A centrifuge rotor for microtubes needs a lid that seals in leaks at 20,000 rpm. Heights are from the rotor's rim face, where the lid lands.

- Rotor: aluminium, rim 140 mm inside and 146 mm outside; central collar 49 mm inside and 54 mm outside, its top at height 0 and its floor at −10.5.
- Seals: O-rings of 2 mm cord, 133 and 45 mm inside, working in those two bores at height −3. Their squeeze must not depend on closing torque.
- Knob: its 24.9 mm shank turns in the lid's centre. It presses down at height 9.5, through a washer 35 mm across, with up to 2 kN. A second such washer, its top at height 6.3, and a circlip hold it from below. Its screw reaches down to −1.75, into a 14 mm post that stands in the collar up to height 6.
- Tubes need free room between radii of 52 and 66 mm, up to height 5.
- A lid at 25 °C must enter a rotor at −20 °C, yet stay centred.
- Steam at 121 °C, ethanol.
- 1,000 a year.

Locating, stopping and sealing are kept apart. A plug centres the lid in the collar, the edge stops on the rim, and the seals squeeze radially. Grooves that leave 1.65 mm for the 2 mm cord give about 18% squeeze at any torque.

The plug has 0.08 mm of play on the diameter once both parts are anodised. A 45 K difference uses 0.05 mm, so a warm lid still enters. A 3 mm sloped nose finds the collar.

The plate is 2.5 mm thick, 2.2 mm on its slope, and dished towards the middle. The knob bows it slightly, by an estimated 0.1 mm, and this spring holds the clamp. The web under the knob is 3 mm thick. The outer spigot is bored to a radius of 66.8 mm to clear the tubes.

A free ring at its edge would carry 2,810 × 158² = 70 MPa from spin alone, and the knob adds bending, so the lid is strong 7075-T6. The lid is turned all over from billet. Pilot, stop face, grooves and bearing are cut in one chucking, so they share an axis.

The part in CadQuery (millimetres):

```python
"""Lid, as it sits on the rotor. Z counts up from the rotor's foot: the rim face, height 0 in the brief, is at z = 47."""

import cadquery as cq

BREAK = 0.5
ROUND = 1
BLEND = 2
SWEEP = 4
COAT = 0.015  # what hard anodising adds to a face
RIM_BORE_R = 70
RIM_Z = 47
COLLAR_BORE_R = 24.5
LID_R, BEAD_Z, BEAD_R, BEAD_FOOT_R = 75.5, 57.5, 73.5, 70.5
TOP_Z, DISH_R, DISH_FLOOR_R, DISH_Z = 56, 50, 41, 51
NECK_R, NECK_Z, NECK_FILLET = 23, 56.5, 4.5
LID_T, SPIGOT_BORE_R, SPIGOT_Z, SEAL_GAP = 2.5, 66.8, 41.5, 0.15  # the spigot clears the tubes' hinges
PLUG_Z, PLUG_NOSE, PLUG_BORE_R, WEB_T = 37, 3, 19.5, 3  # the plug's nose finds the collar before the screw meets the post
PILOT_PLAY = 0.08  # on the diameter, once both are anodised: the plug centres the lid, and a lid at 25 C still enters a collar at -20 C
GROOVE_W = 2.7
GLAND = 1.65
SEAL_Z = 44
GROOVE_EDGE, GROOVE_ROOT = 0.2, 0.3  # radii to ISO 3601-2
BEARING_D = 25
SPIGOT_R, PLUG_R, PILOT_R = RIM_BORE_R - SEAL_GAP, COLLAR_BORE_R - SEAL_GAP, COLLAR_BORE_R - PILOT_PLAY / 2 - 2 * COAT
WEB_Z = NECK_Z - WEB_T


def half_section(corners):
    """A face to revolve, from corners (r, z) or (r, z, fillet radius)."""
    points = [corner[:2] for corner in corners]
    section = cq.Sketch().polygon(points + points[:1])
    for r, z, radius in [corner for corner in corners if len(corner) == 3]:
        section.vertices(cq.selectors.NearestToPointSelector((r, z, 0))).fillet(radius).reset()
    return section


def seal_groove(upper_r, root_r, lower_r):
    top, bottom = SEAL_Z + GROOVE_W / 2, SEAL_Z - GROOVE_W / 2
    return [(upper_r, top, GROOVE_EDGE), (root_r, top, GROOVE_ROOT), (root_r, bottom, GROOVE_ROOT), (lower_r, bottom, GROOVE_EDGE)]


LID_NECK = [(NECK_R, NECK_Z), (NECK_R, DISH_Z, NECK_FILLET)]
LID_DISH = [(DISH_FLOOR_R, DISH_Z, SWEEP), (DISH_R, TOP_Z, BLEND), (BEAD_FOOT_R, TOP_Z, BLEND), (BEAD_R, BEAD_Z, ROUND)]
LID_EDGE = [(LID_R, BEAD_Z, ROUND), (LID_R, RIM_Z, BREAK), (SPIGOT_R, RIM_Z)]
OUTER_GROOVE = seal_groove(SPIGOT_R, RIM_BORE_R - GLAND, SPIGOT_R)
LID_SPIGOT = [(SPIGOT_R, SPIGOT_Z, BREAK), (SPIGOT_BORE_R, SPIGOT_Z, BREAK), (SPIGOT_BORE_R, TOP_Z - LID_T, BLEND)]
LID_UNDERSIDE = [(DISH_R, TOP_Z - LID_T, SWEEP), (DISH_FLOOR_R, DISH_Z - LID_T, SWEEP), (PLUG_R, DISH_Z - LID_T, ROUND)]
INNER_GROOVE = seal_groove(PLUG_R, COLLAR_BORE_R - GLAND, PILOT_R)
LID_PILOT = [(PILOT_R, PLUG_Z + PLUG_NOSE, ROUND), (PILOT_R - PLUG_NOSE, PLUG_Z)]
LID_HUB = [(PLUG_BORE_R, PLUG_Z, BREAK), (PLUG_BORE_R, WEB_Z, ROUND), (BEARING_D / 2, WEB_Z, BREAK), (BEARING_D / 2, NECK_Z, BREAK)]
LID = LID_NECK + LID_DISH + LID_EDGE + OUTER_GROOVE + LID_SPIGOT + LID_UNDERSIDE + INNER_GROOVE + LID_PILOT + LID_HUB

result = cq.Workplane("XZ").placeSketch(half_section(LID)).revolve(360, (0, 0, 0), (0, 1, 0))
```
